We are building a small 12 V motor armature and need the sheet for its core. A core is 34 mm long and holds 68 sheets; with 40,000 cores that makes 2,720,000 sheets a year.

All positions are from the shaft's axis. The core is pressed on the seat of a steel (C45) shaft, 6.58 mm across its knurl. It turns at up to 5,600 rpm between two magnets with a 12.7 mm inner radius, with 0.5 mm of air. The magnets span 122° each and send 370 µWb through the core.

The commutator has eight bars, so there are eight coils. Each slot takes 40 wires of 0.5 mm inside a 0.15 mm liner, wound in from outside. A plastic insulator, 24 mm across, sits on each end of the core and has to be clocked to the slots. Sheets must not shift before pressing.

A core of 34 mm in 68 sheets fixes the thickness at 0.5 mm, and M400-50A is a standard grade at that gauge. With 2.7 million a year the sheet comes from a progressive die.

The outside is 24.4 mm, which leaves the 0.5 mm of air. Eight slots match the eight bars. The teeth between them are 2.8 mm wide along their whole length. About 2.7 teeth face a magnet, so they carry 370 µWb / (2.7 × 2.8 × 34 mm²) = 1.4 T, short of saturation. What remains is about 19 mm² of slot for 7.9 mm² of copper, a fill that a winding machine can reach. The slot's mouth is 1.6 mm wide, for 0.5 mm wire.

Behind the slots the sheet is only 2.55 mm wide on each side of the bore. Alone it would have to carry 370 µWb / (2 × 2.55 × 34 mm²) = 2.1 T, which is saturation, so the shaft must be of magnetic steel and take a share. With it the path is 11.6 mm wide and the mean is 0.9 T.

Four half-sheared pegs, 1.2 mm across and 0.25 mm high, lock each sheet into the next, so the stack leaves the die in line. On every sheet, the pegs would also lock each core to the next one. In one sheet of every 68, the end sheet toward which the pegs point, the die therefore punches four 1.2 mm holes right through in place of the pegs. The program builds this one as `end_sheet`; its result is the sheet with pegs, of which a core has 67. Two holes of the same size clock the end insulators. The 6.5 mm bore grips the knurl.

CAD program (build123d, mm):

```python
"""Lamination."""

import math
from build123d import *

ROTOR_R = 12.2
SLOTS = 8
SHEET_T = 0.5
SLOT = [(5.8, 0.9), (10.3, 2.75), (11.2, 0.8), (13, 0.8)]  # half a slot: radius, half width
LOCKS = 4
LOCK_R = 5.1
LOCK_D = 1.2
LOCK_H = 0.25
SEAT_D = 6.5
BOTTOM = (Align.CENTER, Align.CENTER, Align.MIN)


def polar(r, degrees):
    return r * math.cos(math.radians(degrees)), r * math.sin(math.radians(degrees))


def outline(points, corner=0, plane=Plane.XY):
    """A polygon; a third number in a point is the radius of that corner."""
    flat = [p[:2] for p in points]
    turn = sum(a[0] * b[1] - b[0] * a[1] for a, b in zip(flat, flat[1:] + flat[:1]))
    with BuildSketch(plane) as sketch:
        Polygon(*(flat if turn > 0 else flat[::-1]), align=None)
        for p in points:
            if radius := p[2] if len(p) > 2 else corner:
                fillet(sketch.vertices().sort_by_distance((*p[:2], 0))[0], radius)
    return sketch.sketch


def slot_points():
    return [*SLOT, *[(u, -v) for u, v in SLOT[::-1]]]


def star(r, bore):
    with BuildSketch() as sketch:
        Circle(r)
        Circle(bore / 2, mode=Mode.SUBTRACT)
        with PolarLocations(0, SLOTS, 180 / SLOTS):
            add(outline(slot_points(), 0.3), mode=Mode.SUBTRACT)
    return sketch.sketch


def lock_places():
    return [polar(LOCK_R, (k + 0.5) * 360 / LOCKS) for k in range(LOCKS)]


def peg_places():
    return [(0, LOCK_R), (0, -LOCK_R)]


with BuildPart() as lamination:
    extrude(star(ROTOR_R, SEAT_D), SHEET_T)
    with Locations(peg_places()):
        Cylinder(LOCK_D / 2, SHEET_T, align=BOTTOM, mode=Mode.SUBTRACT)
    with Locations(lock_places()):
        Cylinder(LOCK_D / 2, SHEET_T + LOCK_H, align=BOTTOM)
        Cylinder(LOCK_D / 2, LOCK_H, align=BOTTOM, mode=Mode.SUBTRACT)

with BuildPart() as end_sheet:  # one in 68: holes in place of the pegs, so that a core doesn't lock to the next
    extrude(star(ROTOR_R, SEAT_D), SHEET_T)
    with Locations([*peg_places(), *lock_places()]):
        Cylinder(LOCK_D / 2, SHEET_T, align=BOTTOM, mode=Mode.SUBTRACT)

result = lamination.part
```
